- Carries the electrical units of a robot cabinet, 16 kg, and earths their cases. Drives, mains filter and power supply also have their own leads from the earth block (x -240, y -230).
- Fixed to two painted steel bars by four M6 at x ±260, y ±300 (mm from centre).
- Enters through an 885 x 861 opening.
- Each unit has two M4 screws, at x, y ± half-pitch:
  - y +150: x 200, 100, 0, -85, -240 (±92); -352 (±57); 278, 322, 366 (±87)
  - y -70: x -340, 348 (±52); -250 (±72); -160, -80, 275 (±47); -10 (±57); 60 (±69.5); 165 (±69)
  - x -100, y -215 (±52); x -240, y -230 (±22)
- A circuit board on M3 posts: centre 40, -220; holes ±55, ±30.
- Units are fitted from the front only. 200 a year.

Units must go on from the front, so the plate itself carries the threads: 40 of M4 and four of M3, besides one of M6 for earth. A thickness of 4 mm gives M4 nearly six turns, so no nuts or rails are needed behind it.

The outline is 780 x 660 mm. It holds the outermost units, keeps room for wiring above and below the rows, and passes the 885 x 861 mm opening with everything mounted on the bench. Corners are rounded to 6 mm for handling.

It is laser-cut from S235 and then tapped, so a later change of layout needs no new tool. I zinc-plate it rather than paint it, because bare metal under each unit's feet gives the earth contact. But the plate's own screws go into painted bars, which are no sure path to earth: after a fault, a case without its own lead could stay live. So the plate has a tapped M6 hole at x -320, y -230, 80 mm from the middle of the earth block, for a lead from there. I ask the wiring's designer for that lead, of 2.5 mm², on the block's one free terminal, with a ring lug, an M6 x 12 screw and a toothed washer. The four fixing holes are 6.6 mm clearance. The plate weighs about 16 kg, as much as its load.

CAD program (FreeCAD, mm):

```python
"""Backplate, seen from the front. Its centre lies at x -460, y 650 from the program's origin, from which all places below are measured; z = 0 is its back."""

import FreeCAD as App
import Part
from FreeCAD import Vector


def corners(x, y, about=(0, 0)):
    return [(about[0] + i * x, about[1] + j * y) for i, j in ((1, 1), (-1, 1), (-1, -1), (1, -1))]


CLEAR = {3: 3.4, 4: 4.5, 5: 5.5, 6: 6.6, 8: 9, 10: 11, 12: 13.5}
BACKPLATE = (780, 660)
BACKPLATE_AT = (-460, 650)
BACKPLATE_T = 4
BACKPLATE_BOLTS = corners(260, 300, BACKPLATE_AT)
UNITS = {  # width, height, depth and places on the backplate
    "Servo drive": (85, 170, 170, [(-260, 800), (-360, 800), (-460, 800)]),
    "Wrist drive": (45, 170, 140, [(-545, 800)]),
    "Controller": (150, 170, 60, [(-700, 800)]),
    "Axis monitor": (45, 100, 110, [(-812, 800)]),
    "Breaker": (54, 90, 70, [(-800, 580)]),
    "Mains filter": (60, 130, 55, [(-710, 580)]),
    "Contactor": (45, 80, 90, [(-620, 580), (-540, 580)]),
    "Safety relay": (45, 100, 110, [(-470, 580)]),
    "Power supply": (60, 125, 110, [(-400, 580)]),
    "Supply buffer": (126, 124, 117, [(-295, 580)]),
    "Distribution block": (70, 80, 50, [(-185, 580)]),
    "Wrist breaker": (54, 90, 70, [(-112, 580)]),
    "Brake resistor": (40, 160, 22, [(-182, 800), (-138, 800), (-94, 800)]),
    "Fuse block": (72, 90, 70, [(-560, 435)]),
    "Earth block": (90, 30, 30, [(-700, 420)]),
}
UNIT_BOLTS = [(x, z + s * (h / 2 + 7)) for w, h, d, places in UNITS.values() for x, z in places for s in (1, -1)]
BOARD_AT = (-420, 430)
BOARD_BOLTS = corners(55, 30)
EARTH_HOLE = (-780, 420)  # tapped M6, for the plate's own lead from the earth block


def drill(shape, places, d):
    return shape.cut([Part.makeCylinder(d / 2, BACKPLATE_T + 2, Vector(x, y, -1)) for x, y in places])


BOARD_HOLES = [(x + BOARD_AT[0], y + BOARD_AT[1]) for x, y in BOARD_BOLTS]

w, h = BACKPLATE
plate = Part.makeBox(w, h, BACKPLATE_T, Vector(BACKPLATE_AT[0] - w / 2, BACKPLATE_AT[1] - h / 2, 0))
plate = plate.makeFillet(6, [e for e in plate.Edges if abs(e.CenterOfMass.z - BACKPLATE_T / 2) < 0.01])
plate = drill(plate, BACKPLATE_BOLTS, CLEAR[6])
plate = drill(plate, UNIT_BOLTS, 4)
plate = drill(plate, BOARD_HOLES, 3)
plate = drill(plate, [EARTH_HOLE], 6)

result = plate
Part.show(result)
```
